A small brushless generator measures a motor's speed: a six-pole magnet ring, 50.6 mm across, turns inside a wound stack 10 mm long. Design the stack's lamination, 30,000 a year.

From the axis as datum: the stack drops into an 84 mm bore and rests on pads that reach in to radius 40 mm. Three clamp washers grip its other face from radius 40.5 mm outward. A 4 mm dowel at radius 42.5 mm sets its angle; with one slot centred at 0°, the dowel is at 230°.

The three-phase winding needs one slot per pole and phase, each for about 27 turns of 0.5 mm wire. Its heads reach radius 37.5 mm. The ring gives 0.35 T at most at the stack's bore, and the voltage must stay proportional to speed, up to 1,500 rpm. The air around it is near 100 °C.

For a proportional voltage the iron must stay far from saturation, and at 75 Hz it must be laminated. I use 0.5 mm M400-50A, stamped: slots and notch first, then bore and outside in one stroke so that they are concentric.

Six poles and three phases make 18 slots. A 52 mm bore leaves a 0.7 mm gap round the ring. The teeth are 5.1 mm wide and gather a 9.1 mm pitch, so they see at most 0.35 × 9.1 / 5.1 = 0.6 T; the 5.8 mm back sees about 0.8 T.

The slots end at radius 36.2 mm, inside both pads and washers, so clamping never touches the winding.

The outside is 83.95 mm, a sliding fit. A 4.2 mm notch takes the dowel. At 230° it lies behind the middle of a tooth, 10° from the middles of the nearest slots, and leaves 5.5 mm of iron.

The model, in FreeCAD:

```python
"""Tacho sheet."""

import math
import FreeCAD as App
import Part
from FreeCAD import Vector

FIT = 0.05  # a spigot's play, off its diameter
SHEET_T = 0.5
SLOTS = 36
TACHO_OD = 84
TACHO_BORE = 52
TACHO_SLOTS = 18
TACHO_SLOT_FROM, TACHO_SLOT_CENTRE, TACHO_SLOT_R, TACHO_MOUTH = 27.2, 33, 3.2, 1.6
TACHO_ANGLE = 180 / SLOTS  # the stack's turn in the motor, half a pitch of the motor's own 36 slots; the sheet is drawn with a slot at 0°
TACHO_PIN_D = 4
TACHO_PIN_ANGLE = 235  # in the motor; on the sheet this is 230°
TACHO_PIN_R = TACHO_OD / 2 + 0.5

ORIGIN = Vector(0, 0, 0)
Z = Vector(0, 0, 1)


def square_at(radius, angle, span, thick):
    box = Part.makeBox(span, span, thick, Vector(radius - span / 2, -span / 2, 0))
    return box.rotated(ORIGIN, Z, angle)


def slot(start, centre, radius, slots, thick):
    """A pear-shaped slot along x between teeth of even width."""
    lean = math.pi / slots
    top = radius / math.cos(lean) - (centre - start) * math.tan(lean)
    x, y = centre - radius * math.sin(lean), radius * math.cos(lean)
    points = [Vector(x, y, 0), Vector(start, top, 0), Vector(start, -top, 0), Vector(x, -y, 0)]
    edges = [Part.LineSegment(a, b).toShape() for a, b in zip(points, points[1:])]
    edges.append(Part.Arc(points[-1], Vector(centre + radius, 0, 0), points[0]).toShape())
    return Part.Face(Part.Wire(edges)).extrude(Vector(0, 0, thick))


outer = TACHO_OD - FIT
inner = TACHO_BORE
slots = TACHO_SLOTS
start = TACHO_SLOT_FROM
centre = TACHO_SLOT_CENTRE
radius = TACHO_SLOT_R
mouth = TACHO_MOUTH
notch_angle = TACHO_PIN_ANGLE - TACHO_ANGLE
notch = square_at(TACHO_PIN_R, notch_angle, TACHO_PIN_D + 0.2, SHEET_T)

# the rim's seam lies in the notch
sheet = Part.makeCylinder(outer / 2, SHEET_T).rotated(ORIGIN, Z, notch_angle)
sheet = sheet.cut(Part.makeCylinder(inner / 2, SHEET_T))

pear = slot(start, centre, radius, slots, SHEET_T)
opening = Part.makeBox(4, mouth, SHEET_T, Vector(start - 2, -mouth / 2, 0))
angles = [k * 360 / slots for k in range(slots)]
sheet = sheet.cut([pear.rotated(ORIGIN, Z, angle) for angle in angles])
sheet = sheet.cut([opening.rotated(ORIGIN, Z, angle) for angle in angles])

result = sheet.cut(notch)
Part.show(result)
```
